This is the barrel of a tilting hinge under a patient table. It turns on a fixed 25 mm pin and carries the moving frame. Measure from its middle.

- The fixed cheeks' inner faces are at ±180 mm.
- Each end holds a flanged bronze bush: body 32.06 mm diameter and 25 mm long, flange 42 mm diameter and 3.5 mm thick. Allow 0.5 mm of end play at each cheek.
- Two 10 mm frame plates, with their middles at ±125 mm, surround the barrel and are permanently joined to it. Their holes will be cut to suit.
- Other frame plates lie 30 mm above and below the axis.
- An actuator puts 12 kN across the barrel at one of the two surrounding plates.
- Clean, dry room; 360 a year.

Cheeks, flanges and play fix the length: 360 − 2 × (3.5 + 0.5) = 352 mm. I turn the barrel from S355 hollow bar, since it must weld to the frame plates and needs a bore all the way through.

The outside is 45 mm. After its 1 mm chamfer, the end face still supports the whole 42 mm flange, and the barrel stays 7.5 mm clear of the plates above and below.

The 12 kN load puts 10.6 kN on the nearer bush, 38.5 mm away. That is 408 N m on 7,179 mm³, or 57 MPa.

Each end has a 32 mm seat, so the bush presses in with 0.06 mm of interference. The seat is 26 mm deep for a 25 mm body, so the flange lands before the bush bottoms. Between the seats the bore is 30 mm and stays clear of the pin. A 1 mm chamfer starts each bush straight.

The model, in FreeCAD:

```python
"""Flexion sleeve. Its origin is its middle; the hinge axis, level under the table, stands along z here."""

import FreeCAD as App
import Part
from FreeCAD import Vector

LEAD_IN = 1
SLEEVE_D, SLEEVE_BORE, SLEEVE_HALF = 45, 30, 176
BUSH_D = 32
BUSH_LONG = 25


def symmetric(half):
    """The corners of an outline from its half on one side of the x axis."""
    return list(half) + [(c[0], -c[1]) for c in reversed(half) if c[1]]


def turned(profile):
    """A body of revolution about z through (radius, z)."""
    points = [Vector(r, 0, z) for r, z in profile]
    section = Part.Face(Part.makePolygon(points + points[:1]))
    return section.revolve(Vector(0, 0, 0), Vector(0, 0, 1), 360)


outer = SLEEVE_D
bore = SLEEVE_BORE
seat = BUSH_D
deep = BUSH_LONG + 1
half = SLEEVE_HALF

end = [(bore / 2, half - deep), (seat / 2, half - deep), (seat / 2, half - LEAD_IN), (seat / 2 + LEAD_IN, half), (outer / 2 - LEAD_IN, half), (outer / 2, half - LEAD_IN)]
tube = turned(symmetric(end))

result = tube
Part.show(result)
```
